The part closes a small servo from below, under its circuit board. Measure in mm from the outer bottom face (Z 0) and the middle of the case.

It meets the case above at Z 6.4, outline 28.3 x 13.3. That case has two tongues along the long sides, 17 long and 0.6 high, from 5.65 to 6.1 off the middle. Four screws, 1.4 with heads 2.5 x 0.8, enter from below, 1.6 in from each edge. Nothing may stand out below Z 0, because the legs of the cover that holds the servo down are 0.15 away.

The 0.8 thick board lies with its lower face at Z 2.5, already located sideways. It must not drop when the truck lands, and its components hang beneath it. At one end, half of a slot 5.4 x 3, centred on Z 6.4, clamps the lead's rubber seal.

The truck meets splashes and grit. We build 100,000 a year.

Height is short: the board's components hang in the space between Z 2.5 and the floor. A 1 mm floor leaves them 1.5 mm, but only 1.3 mm when a landing drops the board onto its ledges, so no component may be taller than 1.3 mm. PA6-GF30 is stiff enough at that thickness under four screws, and injection moulding suits the volume. The outer walls and the room inside draft 0.6 degrees from the seam, so the mould simply opens.

The screws' heads sink into corner notches 0.8 mm deep and end flush. Their holes are 1.55 mm.

Round each screw the column is wider below the board and forms a ledge at Z 2.3. The ledges catch a board of 0.8 mm after 0.2 mm, and one of 0.72 mm after 0.28 mm. Less play is too little: board thickness varies by 10%, and with 0.05 mm a board of 0.88 mm, held from above by the other case, is pressed by 0.03 mm as the case closes. The 0.2 mm leaves 0.12 mm under the thickest board for the mouldings' own errors. A chamfer at the mouth leads the board in.

Rebates inside the long walls take the tongues with 0.05 mm of play. The overlap lengthens the path for splashes and aligns the two parts before the screws pull them together.

The model, in CadQuery:

```python
"""Bottom case. Z 0 is its outer bottom face. X 0 is on the servo's output shaft: the middle of the case is at X 6.75, and the lead's end at -X."""

from math import radians, tan
import cadquery as cq

DRAFT = 0.6
CASE_L = 28.3
CASE_W = 13.3
CASE_R = 0.7
LEAD_END = -7.4
CASE_X = LEAD_END + CASE_L / 2
LOWER_SEAM = 6.4
DIMPLE_D = 1.7
DIMPLE_DEPTH = 0.15
NOTCH, NOTCH_DEPTH = 3, 0.8
SCREW_INSET = 1.6
WALL = 1
SCREW_BOSS_R, LEDGE_R, LEDGE_PLAY, ROOM_R, MOUTH_CHAMFER = 1.55, 2.3, 0.2, 0.3, 0.3  # the ledges clear a board 10% too thick
LIP_T, LIP_H, LIP_L, LIP_PLAY = 0.45, 0.6, 17, 0.05
DECK_UNDER = 18.8
CASE_HOLE_D = 1.55
MOTOR_L = 15
FOAM_T = 0.5
BOARD_T = 0.8
BOARD_BACK = DECK_UNDER - MOTOR_L - FOAM_T
BOARD_FACE = BOARD_BACK - BOARD_T
GROMMET_NOTCH = (5.4, 3)


def level(z):
    return cq.Workplane("XY", origin=(CASE_X, 0, z))


def lean(height):
    """How far a drafted wall moves in over this height."""
    return height * tan(radians(DRAFT))


def both_sides(half):
    """A closed outline from its half at +X."""
    return half + [(-x, y) for x, y in reversed(half)]


def room_plan(boss_r=SCREW_BOSS_R, inset=0.0):
    length, width = CASE_L - 2 * (WALL + inset), CASE_W - 2 * (WALL + inset)
    boss = 2 * (SCREW_INSET + boss_r + inset)
    x, y = length / 2 - 0.01, width / 2 - 0.01
    inside = cq.selectors.BoxSelector((-x, -y, -1), (x, y, 1))
    return (
        cq.Sketch()
        .rect(length, width)
        .rarray(CASE_L, CASE_W, 2, 2)
        .rect(boss, boss, mode="s")
        .reset()
        .vertices(inside)
        .fillet(boss_r + inset)
        .reset()
        .vertices(cq.selectors.InverseSelector(inside))
        .fillet(ROOM_R - inset)
        .reset()
    )


case_plan = cq.Sketch().rect(CASE_L, CASE_W).vertices().fillet(CASE_R).reset()
body = level(LOWER_SEAM).placeSketch(case_plan).extrude(-LOWER_SEAM, taper=DRAFT)
body = body.faces("<Z").edges().fillet(0.3)

# room, with a ledge just under the board at each screw boss
ledge = BOARD_FACE - LEDGE_PLAY
body = body.cut(level(LOWER_SEAM).placeSketch(room_plan()).extrude(ledge - LOWER_SEAM, taper=DRAFT))
body = body.cut(
    level(ledge)
    .placeSketch(room_plan(LEDGE_R, lean(LOWER_SEAM - ledge)))
    .extrude(WALL - ledge, taper=DRAFT)
)

# lead-in for the board, and rebates for the middle case's tongues, whose floors slope inward too
mouth = body.faces(">Z").val().innerWires()[0].Edges()
body = body.newObject(mouth).chamfer(MOUTH_CHAMFER)
wall, floor = CASE_W / 2 - WALL + LIP_T + LIP_PLAY, LOWER_SEAM - LIP_H - 2 * LIP_PLAY
rebates = (
    cq.Workplane("YZ", origin=(CASE_X, 0, 0))
    .polyline(both_sides([(wall - WALL, floor - WALL), (wall, floor), (wall, LOWER_SEAM)]))
    .close()
    .extrude(LIP_L / 2 + LIP_PLAY, both=True)
)
body = body.cut(rebates)

# The lead's way through the end wall, half in the bottom and half in the middle case.
grommet_notch = (
    cq.Workplane("YZ", origin=(LEAD_END - WALL, 0, LOWER_SEAM))
    .slot2D(*GROMMET_NOTCH)
    .extrude(3 * WALL)
)
body = body.cut(grommet_notch)

# screw notches and holes
notches = (
    level(0)
    .rarray(CASE_L, CASE_W, 2, 2)
    .rect(2 * NOTCH, 2 * NOTCH)
    .extrude(NOTCH_DEPTH)
    .edges("|Z")
    .fillet(NOTCH - SCREW_INSET)
)
holes = (
    level(0)
    .rarray(CASE_L - 2 * SCREW_INSET, CASE_W - 2 * SCREW_INSET, 2, 2)
    .circle(CASE_HOLE_D / 2)
    .extrude(LOWER_SEAM)
)
dimple = cq.Workplane(
    obj=cq.Solid.makeCone(DIMPLE_D / 2, DIMPLE_D / 2 - DIMPLE_DEPTH, DIMPLE_DEPTH, cq.Vector(CASE_X, 0, 0))
)

result = body.cut(notches).cut(holes).cut(dimple)
```
